- The deck closes the front of a robot's hull and carries its arm turret.
- Datum: turret axis on the top face, x rearward, y to the right when facing forward.
- Side plates: inner faces at y ±119. M4 screws enter 4 mm below the top at x −193, −165, −3, 37, 82 and 152.
- Ends: x −204 and 164.
- Turret: a Ø72 column passes through. Ø120 flanges clamp from above and below with eight M6 on Ø108, the first at 22.5°.
- Camera post: 4.2 mm tapping screws at x −194 and −152, y −101, with its cable between.
- Switch box: M4 at x −142 and −94, y 9 and 62.
- Gland box below: 4.2 mm tapping screws at x −195, y 9 and 71.
- Tether eye: M6 at −179, 104.
- Cables, in Ø11 bushes: 120, ±88 and −96, 35.
- Load: 230 N m tilt, any direction. Outdoors.
- 25 a year.

Tilt from the arm decides the thickness. With the arm to the side, 230 N m gives 230 / 0.238 = 970 N at each side plate. At the flange's edge, 59 mm in, that bends the plate with 57 N m. Counting only the flange's 120 mm width, 8 mm of 6061 sees about 45 MPa.

The same 8 mm takes M4 threads in its edges, with 2 mm of metal either side, so no brackets are needed along the hull. They are tapped 11.5 mm deep.

The blank is a plain rectangle, 368 × 238 mm, laser cut and then drilled and tapped. The column gets a Ø76 hole, 2 mm clear all round. Switch box and tether eye screw straight into the plate. Camera post and gland box get clearance holes, as their screws pass through into the printed pieces. Powder coat covers the outside.

The model, in build123d:

```python
"""Turret deck. The origin is the hull's middle at floor level: the turret axis stands at x = -207, and the top face at z = 188."""

import math
from functools import cache
from build123d import *

HULL_X = 411
SIDE_IN, SIDE_T = 119, 6
SIDE_OUT = SIDE_IN + SIDE_T
TURRET_DECK_Z, PLATE_T = 188, 8
STEP_X = -43
TURRET_DECK_SCREW_XS = (-400, -372, -210, -170, -125, -55)
MAST_X = -87
CAMERA_XS = {-1: -380, 1: 355}
CAMERA_Y = -60
CAMERA_BOX = (90, 60, 48)
PEDESTAL_T = 22
PEDESTAL_Y = CAMERA_Y - CAMERA_BOX[1] / 2 - PEDESTAL_T / 2
BOX_X = -325
BOX_Y = 49
TETHER_EYE_AT = (-386, 104)
TURRET_X = -207
COLLAR_SCREW_R = 54
COLUMN_D = 72
DOWN = (Align.CENTER, Align.CENTER, Align.MAX)
CUT = Mode.SUBTRACT
FLIP = Rot(180, 0, 0)
SIDES = (-1, 1)


def polar(r, angle):
    return r * math.cos(math.radians(angle)), r * math.sin(math.radians(angle))


def polygon(corners):
    """A face through corners (x, y); a third number rounds the corner, or chamfers it if negative."""
    ways = []
    for before, here, after in zip(corners[-1:] + corners, corners, corners[1:] + corners[:1]):
        p, size = Vector(*here[:2]), here[2] if len(here) > 2 else 0
        a, b = (Vector(*before[:2]) - p).normalized(), (Vector(*after[:2]) - p).normalized()
        half = math.radians(a.get_angle(b)) / 2
        back = size / math.tan(half) if size > 0 else -size
        crown = p + (a + b).normalized() * (size / math.sin(half) - size) if size > 0 else None
        ways.append((p + a * back, crown, p + b * back, size))
    with BuildSketch() as face:
        with BuildLine():
            for (start, crown, end, size), following in zip(ways, ways[1:] + ways[:1]):
                if size > 0:
                    ThreePointArc(start, crown, end)
                elif size < 0:
                    Line(start, end)
                Line(end, following[0])
        make_face()
    return face.sketch


def oblong(x0, x1, y0, y1, r=0):
    return polygon([(x0, y0, r), (x1, y0, r), (x1, y1, r), (x0, y1, r)])


def at_z(z, sketch):
    return Plane.XY.offset(z) * sketch


def seats(points, z, under=False):
    return [Pos(x, y, z) * (FLIP if under else Pos()) for x, y in points]


def circle_of(r, count, start=0):
    return [polar(r, start + 360 * k / count) for k in range(count)]


def drill(places, d, depth):
    with Locations(*places):
        Cylinder(d / 2, depth, align=DOWN, mode=CUT)


PITCH = {2: 0.4, 3: 0.5, 4: 0.7, 5: 0.8, 6: 1, 8: 1.25, 12: 1.75, 16: 1.5, 22: 1.5}
CLEAR = {2: 2.4, 3: 3.4, 4: 4.5, 5: 5.5, 6: 6.6, 8: 9}


def tap(places, size, depth):
    """A blind thread, drilled three pitches deeper."""
    drill(places, size, depth)
    drill(places, size - PITCH[size], depth + 3 * PITCH[size])


def on_side(points, side, y=SIDE_OUT):
    return [Location(Plane((x, side * y, z), (1, 0, 0), (0, side, 0))) for x, z in points]


TURRET_DECK_SCREWS = [(x, TURRET_DECK_Z - PLATE_T / 2) for x in TURRET_DECK_SCREW_XS]
PEDESTAL_SCREWS = {end: [(CAMERA_XS[end] + dx, PEDESTAL_Y) for dx in (-21, 21)] for end in SIDES}
BOX_HOLES = [(x, y) for x in (-24, 24) for y in (-40, 13)]
BOX_SCREWS = [(BOX_X + x, BOX_Y + y) for x, y in BOX_HOLES]
COAX_HOLES, GROMMET_HOLE = [(MAST_X, side * 88) for side in SIDES], 11
GLAND_Y = 40
GLAND_Z = 160
GLAND_PITCH = 30
GLAND_ROOM = 11
GLAND_LAND = 10
GLAND_BAY = (GLAND_Y - GLAND_PITCH / 2 - GLAND_ROOM, GLAND_Y + GLAND_PITCH / 2 + GLAND_ROOM, GLAND_Z - GLAND_ROOM)  # its sides and its floor
GLAND_BOX_SCREWS = [(9 - HULL_X, y + side * GLAND_LAND / 2) for side, y in zip(SIDES, GLAND_BAY)]
BOX_WIRE_AT = (22, -14)  # switch and stop wires go straight down through the deck
DECK_WIRE_AT = (BOX_X + BOX_WIRE_AT[0], BOX_Y + BOX_WIRE_AT[1])
COLLAR_SCREWS = circle_of(COLLAR_SCREW_R, 8, 22.5)


@cache
def make_turret_deck():
    with BuildPart() as deck:
        extrude(at_z(TURRET_DECK_Z, oblong(-HULL_X, STEP_X, -SIDE_IN, SIDE_IN)), -PLATE_T)
        for points, d in (([(TURRET_X, 0)], COLUMN_D + 4), ([(TURRET_X + x, y) for x, y in COLLAR_SCREWS], CLEAR[6]), (PEDESTAL_SCREWS[-1] + GLAND_BOX_SCREWS, CLEAR[4]),
                          ([(CAMERA_XS[-1], PEDESTAL_Y)], 14), (BOX_SCREWS, 4), ([TETHER_EYE_AT], 6), (COAX_HOLES + [DECK_WIRE_AT], GROMMET_HOLE)):
            drill(seats(points, TURRET_DECK_Z), d, PLATE_T)
        tap([p for side in SIDES for p in on_side(TURRET_DECK_SCREWS, side, SIDE_IN)], 4, 11.5)
    return deck.part


result = make_turret_deck()
```
